- Closes the rear of a small motor's can and carries its rear bearing. Datum: the shoulder inside the can's mouth on which this part rests; distances run outward.
- Can: mouth 34.6 mm in diameter. Its rim reaches 3 mm out and is knocked in over the part at three places.
- Bearing 4 × 13 × 5, tight on the shaft, from 0.3 inside to 4.7 outside. It must slide in its seat.
- Wave washer, 12.6 in diameter, squeezed to 0.8 behind the bearing, pushing it inward with 15 N.
- Lead: five wires through a rubber grommet for a 6 mm hole, centred 12.4 mm from the axis. A tie inside takes any pull.
- Room: 17 mm outward.
- Dry indoor air; no paint on the bearing seat.
- 50,000 a year, at low cost.

A turned cover would waste most of its bar, so I draw this one from 1.21 mm DC01 sheet, with the bearing boss pushed outward in the same piece. Zinc plating keeps rust off. It goes on before the bearing seat is turned, because 0.005 mm of zinc on the seat's wall would use up the bearing's play; the bare seat is good enough in dry indoor air.

Drawing alone can't hold a bearing fit. The boss is drawn about 0.2 mm small inside and its seat is then turned to 13.01 mm, so the 13 mm bearing slides with 0.01 of play and the wave washer can push it. The seat's floor lies 5.5 from the datum: the bearing ends at 4.7 and the washer has its 0.8. The corners of the boss are rounded for the draw. A 6.4 mm hole goes through its floor.

The outside is 34.5 mm, which drops into the mouth with 0.1 to spare. The sheet leaves 1.8 mm of the can's rim standing above it to be knocked in.

The 6 mm grommet hole is pierced after drawing, so it stays round. It keeps 1.8 mm of metal to the cover's edge.

CAD program (CadQuery, mm):

```python
"""Rear cover. Outward is -z; the can's shoulder, the datum, is at z = SHEET."""

import cadquery as cq

SHEET, BOSS_L, BOSS_R, BOSS_ROOT_R, BOSS_HOLE, SEAT_STOCK = 1.21, 5.5, 2, 1, 6.4, 0.1
COVER_D = 34.5
COVER_BEARING_D = 13
REAR_SEAT_D = 13.01
GROMMET_HOLE = 6
GROMMET_R = 12.4


def drawn_cover(d):
    """A drawn end wall with its bearing boss on -z."""
    wall, floor = COVER_BEARING_D / 2 - SEAT_STOCK, SHEET - BOSS_L
    boss = wall + SHEET
    return (
        cq.Workplane("XZ")
        .moveTo(0, -BOSS_L)
        .lineTo(boss - BOSS_R, -BOSS_L)
        .tangentArcPoint((boss, BOSS_R - BOSS_L), relative=False)
        .lineTo(boss, -BOSS_ROOT_R)
        .tangentArcPoint((boss + BOSS_ROOT_R, 0), relative=False)
        .lineTo(d / 2, 0)
        .lineTo(d / 2, SHEET)
        .lineTo(boss + BOSS_ROOT_R, SHEET)
        .tangentArcPoint((wall, -BOSS_ROOT_R), relative=False)
        .lineTo(wall, BOSS_R - BOSS_L)
        .tangentArcPoint((boss - BOSS_R, floor), relative=False)
        .lineTo(0, floor)
        .close()
        .revolve(360, (0, 0, 0), (0, 1, 0))
    )


def bearing_seat(d):
    floor = cq.Workplane("XY", origin=(0, 0, SHEET - BOSS_L))
    seat = floor.circle(d / 2).extrude(BOSS_L)
    boss_hole = floor.circle(BOSS_HOLE / 2).extrude(1.5 * SHEET, both=True)
    return seat.union(boss_hole)


grommet_hole = (
    cq.Workplane("XY")
    .center(GROMMET_R, 0)
    .circle(GROMMET_HOLE / 2)
    .extrude(2 * SHEET, both=True)
)

result = drawn_cover(COVER_D).cut(bearing_seat(REAR_SEAT_D)).cut(grommet_hole)
```
